- Job: the floor of a small ducted quadcopter. It closes the electronics bay and carries the radio units.
- Datum: craft centre, nose towards -y.
- Columns: four, 3.5 mm in diameter with M2 threads, at (0, ±27) and (±26, 0), standing on the upper face.
- Video transmitter: 27 x 27 mm, centred, M2 on a 20 mm square. It gives off heat.
- Receiver: 10 x 10 mm, taped down at (0, 19.5).
- Landing pads: two, 19 x 6 x 2 mm, stuck underneath at (0, ±15.2), long side across.
- Keep clear: the air columns of four ducts, radius 27 mm about (±35.4, ±35.4).
- Load: the craft, up to 255 g, lands on the pads; 12.5 N at 5 g.
- Indoor use, 10,000 a year.

The plate must reach four columns without entering the ducts' air, so it becomes a four-pointed star. Its corners, of 3.2 mm radius about (±12.75, ±12.75), stay 28.8 mm from the duct axes, 1.8 mm outside the air column. The rear point is broader, with a 5.5 mm radius, to give the receiver's tape a full seat.

Phenolic laminate 1.5 mm thick is light and cheap and does not conduct under the boards. It is drilled and routed from sheet, which needs no tooling. The inside corners have a 6 mm radius, so a cutter runs round them easily and the points have no sharp root.

All holes are 2.2 mm, clear for M2. A further four stand on a 25.5 mm square. Two slots of 11 x 3 mm lie at x ±15, just outside the transmitter's edges, and let air past it. The screw heads below need no countersink, as the 2 mm pads hold them off the ground.

The model, in CadQuery:

```python
"""Bottom plate. A four-pointed star between the ducts, whose broad rear tip carries the receiver."""

from math import acos, atan2, cos, hypot, pi, sin
import cadquery as cq

BOTTOM_T = 1.5
SIDE_COLUMN_X, END_COLUMN_Y = 26, 27
COLUMNS = [(0, -END_COLUMN_Y), (SIDE_COLUMN_X, 0), (0, END_COLUMN_Y), (-SIDE_COLUMN_X, 0)]
M2_CLEAR = 2.2
FC_PATTERN = 25.5
VTX_PATTERN = 20
BOTTOM_TIP_R, BOTTOM_TAIL_R, BOTTOM_ROOT_R, BOTTOM_VENT = 3, 5.5, 6, (15, 11, 3)


def belt(circles):
    """The outline around an anticlockwise run of circles (x, y, r) joined by tangents; r < 0 is an inside corner."""
    normals = [atan2(y1 - y0, x1 - x0) - acos(max(-1, min(1, (r0 - r1) / hypot(x1 - x0, y1 - y0))))
               for (x0, y0, r0), (x1, y1, r1) in zip(circles, circles[1:] + circles[:1])]
    on = lambda circle, angle: (circle[0] + circle[2] * cos(angle), circle[1] + circle[2] * sin(angle))
    outline = cq.Workplane("XY").moveTo(*on(circles[0], normals[-1]))
    for k, circle in enumerate(circles):
        come, go = normals[k - 1], normals[k]
        turn = (go - come) % (2 * pi) if circle[2] > 0 else -((come - go) % (2 * pi))
        outline = (
            outline
            .threePointArc(on(circle, come + turn / 2), on(circle, go))
            .lineTo(*on(circles[(k + 1) % len(circles)], go))
        )
    return outline.close()


def both_sides(half):
    """A right half and its mirror image, as one anticlockwise run."""
    return half + [(-x, *rest) for x, *rest in reversed(half) if x]


def square(pitch, y=0):
    return [(i * pitch / 2, y + j * pitch / 2) for j in (-1, 1) for i in (-1, 1)]


def pair(x, y):
    return [(-x, y), (x, y)]


VTX_SCREWS = square(VTX_PATTERN)

root, corner = BOTTOM_TIP_R + BOTTOM_ROOT_R, FC_PATTERN / 2
quarter = [(0, -END_COLUMN_Y - 1, BOTTOM_TIP_R), (root, 1 - END_COLUMN_Y, -BOTTOM_ROOT_R), (corner, -corner, 3.2), (SIDE_COLUMN_X - 0.5, -root, -BOTTOM_ROOT_R)]
half = [*quarter, (SIDE_COLUMN_X, 0, BOTTOM_TIP_R), *[(x, -y, r) for x, y, r in quarter[:1:-1]],
        (BOTTOM_TAIL_R + BOTTOM_ROOT_R, END_COLUMN_Y - 3, -BOTTOM_ROOT_R), (0, END_COLUMN_Y - 2, BOTTOM_TAIL_R)]
x, length, width = BOTTOM_VENT

result = (
    belt(both_sides(half))
    .extrude(BOTTOM_T)
    .faces(">Z").workplane(origin=(0, 0, 0))
    .pushPoints(pair(x, 0))
    .slot2D(length, width, 90)
    .cutBlind(-BOTTOM_T)
    .faces(">Z").workplane(origin=(0, 0, 0))
    .pushPoints([*COLUMNS, *VTX_SCREWS, *square(FC_PATTERN)])
    .hole(M2_CLEAR)
)
```
